A patient seat swings on a 12 mm pin at the end of a square beam, and one cheek on each side of the beam holds the pin. Please design the cheek; both are the same, 400 a year.

Put the origin on the pin's axis and measure along the beam. The beam is 32 × 32 mm with 3 mm corner radii, centred on the pin's height, and starts 24 mm from the axis. The seat arm's hub turns between the cheeks, in a gap as wide as the beam.

The pin pulls away from the beam with 5.4 kN, shared by both cheeks, almost in line with the beam. The patient's shins pass close by, so each cheek may stand out by 5 mm at most, with no sharp corners.

Each cheek takes 2.7 kN, nearly in line, so a flat link does the job: a round eye at the pin and a tail along the beam. In 4 mm plate the 12 mm hole bears 2,700 / (12 × 4) = 56 MPa. The eye's radius is 19 mm, which leaves 13 mm of steel either side of the hole and 26 MPa across it. Mild steel is enough.

The tail ends in a 10 mm radius centred 68 mm from the pin, so the cheek lies on the beam for 54 mm. The outline tapers, and where the beam begins it has just come down to the beam's 32 mm height. But the beam's corner radii leave only 26 mm of its side flat, so up to 46 mm from the pin the cheek's edges stand over the round corners. From there on the beam's side leaves a growing ledge for the weld, 3 mm wide where the tail's round end begins. A fillet with 3 mm legs round that end, 29 mm long and 2.1 mm in the throat, carries the pull alone with 2,700 / (29 × 2.1) = 44 MPa.

It is laser-cut, with round ends and no corners to catch a shin. The hole is reamed in line with its twin after welding, since heat would pull two finished holes apart.

The part in build123d (millimetres):

```python
"""Pivot cheek."""

from math import acos, cos, degrees, radians, sin
from build123d import *

PIVOT_BUSH = (12, 14, 9, 20)


def polar(radius, angle, about=(0, 0)):
    return (about[0] + radius * cos(radians(angle)), about[1] + radius * sin(radians(angle)))


FORK_CHEEK_T = 4


def link(length, first, second):
    """Two eyes on the x axis, and the tangents between them."""
    turn = degrees(acos((first - second) / length))
    a, b = polar(first, turn), polar(second, turn, (length, 0))
    with BuildSketch() as shape:
        with BuildLine():
            ThreePointArc(a, (-first, 0), (a[0], -a[1]))
            Line((a[0], -a[1]), (b[0], -b[1]))
            ThreePointArc((b[0], -b[1]), (length + second, 0), b)
            Line(b, a)
        make_face()
    return shape.sketch


def holes(plane, points, d, length=200):
    """Holes square to a plane that reach half their length to each side of it."""
    with Locations(*[plane * Pos(*p) for p in points]):
        Cylinder(d / 2, length, mode=Mode.SUBTRACT)


def across(shape, thick, mode=Mode.ADD):
    """A plate that stands across x, centred on it, from its outline in y and z."""
    extrude(Plane.YZ * shape, thick / 2, both=True, mode=mode)


with BuildPart() as cheek:
    across(link(68, 19, 10), FORK_CHEEK_T)
    holes(Plane.YZ, [(0, 0)], PIVOT_BUSH[0])

result = cheek.part
```
